- Seats an ultrasonic sensor in the plastic shell of a robotic mower, keeps hosed water out and keeps the shell's vibration off the sensor.
- Sensor: a plain cylinder, 15.5 mm across and 9.2 mm long, pushed in from outside. Its face stands 1.2 mm outside the shell.
- Shell: 2.5 mm thick, with a flat 23.5 mm across round the hole. The hole is 18.4 mm at the inner face and widens outward to 20.5 mm.
- No load beyond the water jet and a careless thumb.
- Sun and frost for years.
- 150,000 a year.

A soft ring can be seal, spring and fastener together. EPDM stands sun and frost, and compression moulding suits a small round part.

Outside, a flange 22 mm across and 1.4 mm thick lies on the shell's flat. Behind it the ring follows the hole's cone, then steps out into a barb 0.6 mm larger in radius than the hole. The barb tapers to 17.6 mm, and the ring runs on at that size to 11 mm behind the shell's outer face, so it pushes in from outside and snaps behind the wall. The rubber is soft enough for the barb to strip out of a simple mould.

The bore is 14.9 mm, 0.6 mm less than the sensor. Pushing the sensor in squeezes the rubber against the hole, which seals both faces and stops the barb from folding inward. The ring therefore goes in first and the sensor second.

In a plain bore only friction holds the sensor, so a thumb that presses as hard as the fitter did pushes it on into the mower. The ring's last 3 mm therefore close in to an 11 mm hole for the cable, as a floor that catches 2.25 mm of the sensor's rim all round. I take 50 N for the careless thumb. Even if all of it falls on the floor, the 69 mm² of rubber round the sensor is pulled with 50 / 69 = 0.7 N/mm², a tenth of the 7 N/mm² that a plain EPDM bears. The sensor gives by a millimetre or two and goes no further, while the flange and the cone keep the ring in the hole.

The part in CadQuery (millimetres):

```python
"""Sonar ring. Its groove takes the shell's wall, and the sonar squeezes it into the hole and stops on its floor."""

import math
import cadquery as cq

WALL = 2.5
SONAR_D, SONAR_HOLE, SONAR_RING_D = 15.5, 18.4, 22
SONAR_CONE = 23  # the holes widen outward, so that slides draw out of them square to the body
SONAR_BACK, RING_FLOOR, RING_CABLE_D = -8, 3, 11  # the sonar's rear end; the floor on which it stops, and the hole there for its cable


def tan(degrees):
    return math.tan(math.radians(degrees))


r, hole = SONAR_D / 2 - 0.3, SONAR_HOLE / 2
ring = (
    cq.Workplane("XZ")
    .moveTo(r, 1.4)
    .lineTo(SONAR_RING_D / 2 - 0.8, 1.4)
    .tangentArcPoint((SONAR_RING_D / 2, 1.4 - 0.8), relative=False)
    .lineTo(SONAR_RING_D / 2, 0)
    .lineTo(hole + WALL * tan(SONAR_CONE), 0)
    .lineTo(hole, -WALL)
    .lineTo(hole + 0.6, -WALL)
    .lineTo(hole - 0.4, -WALL - 2)
    .lineTo(hole - 0.4, SONAR_BACK - RING_FLOOR)
    .lineTo(RING_CABLE_D / 2, SONAR_BACK - RING_FLOOR)
    .lineTo(RING_CABLE_D / 2, SONAR_BACK)
    .lineTo(r, SONAR_BACK)
    .close()
    .revolve(360, (0, 0, 0), (0, 1, 0))
)

result = ring
```
